This plate lifts 96 pistons by their heads in a pipettor, and at the end of its descent pushes off the used tips.

Datum: its upper face at the middle of the grid, with the pistons at zero; z up.

- Pistons: 4 mm, heads 5.5 mm, 8 x 12 at 9 mm pitch. Each must shift sideways to find its own guide.
- Block above: M2.5 threads at x = 0 and ±36, y = 0 and ±27, each with a 5 mm sleeve that bears on the datum face. The block's rims, from x = ±55.5 outward, are level with the sleeves' ends.
- Four push rods below: 5 mm heads at x = ±45, y = ±18, z = -5. Blow-out needs 2 mm of free travel before they are met.
- At the bottom it lands flat on a plate; nothing may stand proud underneath.
- Load: 820 / 4 = 205 N from each rod.
- Room: x = ±66, y = -42 to 36.
- Yearly need: 200.

A flat part with 96 equal holes suits laser cutting, and 200 a year need no punch tool. I use 5052-H32 sheet, anodised.

The thickness is 2.5 mm. That leaves 2.5 mm of travel before the push rods, while anything over 3 mm would cut into the 2 mm for blow-out.

The piston holes are 4.6 mm, so each piston can shift 0.3 mm any way. Even then its head overlaps the hole's edge by 0.15 mm on the narrow side. The webs between holes are 4.4 mm.

The nine screw holes lie midway between pistons and are countersunk underneath, because that face lands on the plate below. A jig places the countersinks.

At 116 x 71 mm the plate reaches 2.5 mm under the block's rim at each end. The rods push at x = 45, between the sleeves at 36 and the rim at 55.5, so the plate is backed on both sides of them. Each rod meets solid metal between four holes.

The part in CadQuery (millimetres):

```python
"""Piston plate. Its origin lies on the face with the countersinks."""

import cadquery as cq

CLEAR = {2: 2.4, 2.5: 2.9, 3: 3.4, 4: 4.5, 5: 5.5}
CONE = 2.24  # a countersunk head over its thread

GRID, COLUMNS, ROWS = 9, 12, 8  # pitch 9, wells 96
HEAD_R = 4
PISTON_PLATE_L, PISTON_PLATE_W, PISTON_PLATE_T, PISTON_HOLE = 116, 71, 2.5, 4.6

plate = (
    cq.Workplane("XY")
    .rect(PISTON_PLATE_L, PISTON_PLATE_W)
    .extrude(PISTON_PLATE_T)
    .edges("|Z")
    .fillet(HEAD_R)
    .faces("<Z")
    .workplane(origin=(0, 0, 0))
    .rarray(GRID, GRID, COLUMNS, ROWS)
    .hole(PISTON_HOLE)
    .faces("<Z")
    .workplane(origin=(0, 0, 0))
    .rarray(4 * GRID, 3 * GRID, 3, 3)
    .cskHole(CLEAR[2.5], CONE * 2.5, 90)
)

result = plate
```
